This is the frame of a robot's right hand. The datum is the wrist axis: x points out of the palm, away from the back of the hand, y to the little finger, z up the arm. The wrist's flange ends at z = -2 and takes four M2.5 screws on a 13 mm circle, round a 6 mm cable bore. A grip servo, 20 × 23 × 33 mm, has its axis along y at x = 5, z = -42; its flat side at x = 15 has M2 threads at y = 6.5, z = -25 and -43. Its 12 mm wide thumb swings out between y = -20 and -8. Four fingers on a 64 mm bar turn on a 3 mm pin at x = -5.8, z = -60, geared to the thumb. The pin sees up to 110 N, when the servo stalls at its peak of 0.9 N m on a blocked index fingertip with the thumb free: 95 N from the gear and 17 N from the finger. A shield closes the back, screwed from the palm side at y = ±22, z = -24. Sixty a year, dry.

Servo seat and finger pin belong in one piece, as the gears between them need their 21 mm centre distance. A PA12 print gives that together with the pocket and all the screw wells.

The palm is a tray, 70 mm wide and open toward the back of the hand, so the servo drops in and the shield closes it. The side walls are 2.5 mm thick and carry the pin, which is bonded in 3.3 mm bores. The gear sits off centre, and the index finger still more so, so the nearer wall takes about 82 N: 82 / (3 × 2.5) = 11 MPa, a quarter of PA12's strength of some 45 MPa.

The floor is 4 mm thick, with the screw heads sunk to leave 2 mm under them. The top is 5 mm where it is clamped to the wrist. A 13 mm slot lets the thumb out, and the palm side is cut back above the fingers to give them room to curl.

CAD program (build123d, mm):

```python
"""Right palm."""

import math
from functools import cache
from build123d import *

CLEAR = {2: 2.4, 2.5: 2.9, 3: 3.4, 4: 4.5, 5: 5.5, 6: 6.6, 8: 9}  # ISO 273 medium
BOND = 0.15  # glue line
GRIP_PLUG = (4.5, 3)
SMALL = dict(d=32, length=40, bore=6, output=19, output_pcd=13, output_screw=2.5, case_pcd=26, case_screw=2, dowel=2, outlet=GRIP_PLUG)
WRIST_D = 42
PALM_X, PALM_W, PALM_TOP, PALM_WALL = (-19, 12), 70, -2, 2.5
THUMB_AT = (-5, -42)
GEAR_MODULE = 1.5
GEAR_TEETH = 14
GEAR_ANGLE = 31
GEAR_REACH = GEAR_MODULE * GEAR_TEETH
FINGER_AT = (THUMB_AT[0] + GEAR_REACH * math.sin(math.radians(GEAR_ANGLE)), THUMB_AT[1] - GEAR_REACH * math.cos(math.radians(GEAR_ANGLE)))
FINGER_PIN = 3
THUMB_Y, GEAR_W = -8, 12  # face of the servo's horn
GRIP_SERVO = (20, 23, 33)
GRIP_SCREWS = [(6.5, -25), (6.5, -43)]
BACK_SCREW = (22, -24)
X, Y, Z = Vector(1, 0, 0), Vector(0, 1, 0), Vector(0, 0, 1)
STAND = (Align.CENTER, Align.CENTER, Align.MIN)
SIDES = (1, -1)


def sin(degrees):
    return math.sin(math.radians(degrees))


def cos(degrees):
    return math.cos(math.radians(degrees))


def facing(at, way, x=None):
    """The place at a point whose z looks along way."""
    return Location(Plane(origin=at, z_dir=way, x_dir=x))


def circle_of(pcd, count=4, start=45, z=0):
    return [Vector(pcd / 2 * cos(start + 360 * k / count), pcd / 2 * sin(start + 360 * k / count), z) for k in range(count)]


def block(xs, ys, zs, mode=Mode.ADD):
    with Locations((min(xs), min(ys), min(zs))):
        Box(*(max(v) - min(v) for v in (xs, ys, zs)), align=Align.MIN, mode=mode)


def boss(places, d, length, way=Z, mode=Mode.ADD):
    with Locations(*[facing(p, way) for p in places]):
        Cylinder(d / 2, length, align=STAND, mode=mode)


def hole(places, d, depth, way=-Z):
    boss(places, d, depth, way, Mode.SUBTRACT)


def outline(points, plane=Plane.XZ, rounded=False):
    """A polygon. A third number at a corner is its chamfer, or its radius if rounded."""
    with BuildSketch() as sketch:
        Polygon(*[p[:2] for p in points], align=None)
        for p in (p for p in points if len(p) > 2):
            (fillet if rounded else chamfer)(sketch.vertices().sort_by_distance((*p[:2], 0))[0], p[2])
    return Sketch([plane * Face(sketch.face().outer_wire())])


def palm_outline(x, inset, low):
    """The palm seen from the back of the hand."""
    half, neck, top = PALM_W / 2 - inset, WRIST_D / 2 - 2 - inset, PALM_TOP - 2 * inset
    return outline([(-half, low), (half, low), (half, top - 16, 14 - inset), (neck, top, 4), (-neck, top, 4), (-half, top - 16, 14 - inset)], Plane.YZ.offset(x), True)


@cache
def make_left_palm():
    inner, outer = PALM_X
    floor, (pin_x, pin_z) = THUMB_AT[0] - GRIP_SERVO[0] / 2, FINGER_AT
    half = PALM_W / 2
    with BuildPart() as piece:
        extrude(palm_outline(inner, 0, pin_z - 7), outer - inner, dir=X)
        extrude(outline([(inner, 0), (inner, -46, 10), (pin_x - 7, pin_z + 3, 6), (pin_x - 7, pin_z - 7, 6), (outer, pin_z - 7, 6), (outer, 0)], rounded=True), half, both=True, mode=Mode.INTERSECT)
        extrude(palm_outline(floor, PALM_WALL, pin_z - 10), outer - floor, dir=X, mode=Mode.SUBTRACT)
        block((inner, outer), (THUMB_Y - GEAR_W - 0.5, THUMB_Y + 0.5), (THUMB_AT[1] + 2.5, pin_z - 10), Mode.SUBTRACT)  # the thumb swings out here
        backs = [Vector(floor, s * BACK_SCREW[0], BACK_SCREW[1]) for s in SIDES]
        hole([(0, 0, PALM_TOP)], SMALL["bore"], 2 * PALM_WALL)
        hole(circle_of(SMALL["output_pcd"], z=PALM_TOP), CLEAR[2.5], 2 * PALM_WALL)
        hole([(pin_x, -half, pin_z)], FINGER_PIN + 2 * BOND, PALM_W, Y)
        for places, d, head in (([Vector(floor, y, z) for y, z in GRIP_SCREWS], CLEAR[2], 4.2), (backs, CLEAR[2], 4.6)):
            hole(places, d, floor - inner, -X)
            hole([p - X * 2 for p in places], head, floor - inner, -X)
    return piece.part


part = make_left_palm()

with BuildPart() as piece:
    add(part)
    mirror(about=Plane.YZ, mode=Mode.REPLACE)

result = piece.part
```
